- Gives a flooding pool robot lift high in its body, so that it sinks upright.
- Lift wanted: at least 2.4 N each, net of its own weight, and the same at 2.5 m depth as at the surface.
- Datum: x from the robot's mid-plane, y aft of the front axle, z above ground.
- It rests on ribs at z = 123. Two posts stand there at x = 77, y = 34 and 90: 8.7 mm across at the ribs, 8.05 at their tops, 31 mm higher.
- Free room: x 57 to 98, y 5 to 130, z up to 208.
- A plate at z = 213 reaches over it as far as x = 78.
- It must stay put without tools or glue when the robot is turned over.
- 40,000 a year, for both sides alike.

Lift at depth needs a foam that doesn't shrink under pressure, so this is a rigid closed-cell one, expanded in a shut mould.

The block is 38 x 100 x 84 mm and nearly fills the room's width and height. Its volume, less the bores and draft, is 0.295 litre. That displaces 2.9 N of water, and at 60 g a litre the block weighs 0.17 N, which leaves 2.7 N.

Two blind bores, 8.3 mm wide and 34 mm deep, take the posts. They taper as the posts do and are 0.4 mm tighter all the way, so the block grips without glue. If it creeps up, the plate stops it after 6 mm, with 25 mm of post still inside.

The sides have 1 degree of draft, and the edges are rounded so that they fill and don't crumble, all but the rim of the underside, where the mould parts. The block is symmetrical, so one mould serves both sides.

The part in CadQuery (millimetres):

```python
"""Float. Pushed onto two posts; a plate above it keeps it on them. The origin is the middle of its underside, which lies at x = 77, y = 62, z = 123 in the robot."""

import cadquery as cq

DRAFT = 0.6
FLOAT = (38, 100, 84)
FLOAT_PITCH = 56
FLOAT_POST = (8, 36)


block = (
    cq.Workplane("XY")
    .placeSketch(cq.Sketch().rect(FLOAT[0], FLOAT[1]).vertices().fillet(7))
    .extrude(FLOAT[2], taper=1)
    .faces(">Z")
    .edges()
    .fillet(4)
)

holes = (
    cq.Workplane("XY")
    .pushPoints([(0, dy) for dy in (-FLOAT_PITCH / 2, FLOAT_PITCH / 2)])
    .circle((FLOAT_POST[0] + 0.3) / 2)
    .extrude(FLOAT_POST[1] - 2, taper=DRAFT)
)

result = block.cut(holes)
```
